Four hangers carry the payload plate under a drone, so we need 1,200 a year. Datum: the plate's top face, on the hanger's vertical axis.

The plate is 2 mm thick, with a 2.9 mm hole on that axis for an M2.5 screw from below. Above, the tray has a downward lug, 3 mm thick, with an M2.5 thread across it 26 mm above the datum. The lug's outer face is upright and lies 2.5 mm inboard of the axis. The tray's underside is 35 mm above the datum. The screw into the lug comes from outside.

The payload weighs 2 kg, and at full thrust it pulls with 40 N. Assume that one hanger may briefly take all of it. Keep it light, as it flies. It sees rain and is taken off now and then.

Strength is easy here, so I look for low mass and for threads that last. The hook is a flat bar of 6061, 8 mm wide and 5 mm thick, milled in profile. The 5 mm thickness puts its inner face against the lug while its axis stays over the plate's hole.

The top is round about the cross hole, which is 2.9 mm for the M2.5 screw. At 30 mm tall it ends 5 mm below the tray. The foot stands flat on the plate, with an M2.5 thread 6 mm deep.

Between the two holes a slot of 4 x 13 mm takes out metal that does little. It leaves two legs of 2 x 5 mm. With all 40 N on one hook they see 40 / 20 = 2 MPa of pull, and some 6 MPa of bending from the 2.5 mm between axis and lug. Below the slot 2.5 mm of metal remains over the thread's end.

CAD program (FreeCAD, mm):

```python
"""Payload hook. The origin is the brief's datum; y runs up, z through the thickness, square to the lug."""

import FreeCAD as App
import Part
from FreeCAD import Vector

CLEAR = {2: 2.4, 2.5: 2.9, 3: 3.4}  # clearance holes
FRAME_THREAD = 6  # depth of the tapped hole in the foot
LUG_DROP = 9
HOOK_W, HOOK_T, HOOK_SLOT = 8, 5, (4, 13, 15)  # slot: width, length, height of its middle
PAYLOAD_GAP = 35


def hook_side():
    r = HOOK_W / 2
    top = PAYLOAD_GAP - LUG_DROP
    outline = Part.Wire([
        Part.LineSegment(Vector(-r, 0, 0), Vector(r, 0, 0)).toShape(),
        Part.LineSegment(Vector(r, 0, 0), Vector(r, top, 0)).toShape(),
        Part.Arc(Vector(r, top, 0), Vector(0, top + r, 0), Vector(-r, top, 0)).toShape(),
        Part.LineSegment(Vector(-r, top, 0), Vector(-r, 0, 0)).toShape(),
    ])

    width, length, middle = HOOK_SLOT
    r = width / 2
    low, high = middle - length / 2 + r, middle + length / 2 - r  # centres of the slot's ends
    slot = Part.Wire([
        Part.LineSegment(Vector(r, low, 0), Vector(r, high, 0)).toShape(),
        Part.Arc(Vector(r, high, 0), Vector(0, high + r, 0), Vector(-r, high, 0)).toShape(),
        Part.LineSegment(Vector(-r, high, 0), Vector(-r, low, 0)).toShape(),
        Part.Arc(Vector(-r, low, 0), Vector(0, low - r, 0), Vector(r, low, 0)).toShape(),
    ])
    return Part.Face(outline).cut(Part.Face(slot)).Faces[0]


hook = hook_side().translated(Vector(0, 0, -HOOK_T / 2)).extrude(Vector(0, 0, HOOK_T))
hook = hook.cut(Part.makeCylinder(CLEAR[2.5] / 2, HOOK_T + 2, Vector(0, PAYLOAD_GAP - LUG_DROP, -HOOK_T / 2 - 1)))
hook = hook.cut(Part.makeCylinder(2.5 / 2, FRAME_THREAD, Vector(0, 0, 0), Vector(0, 1, 0)))

result = hook
Part.show(result)
```
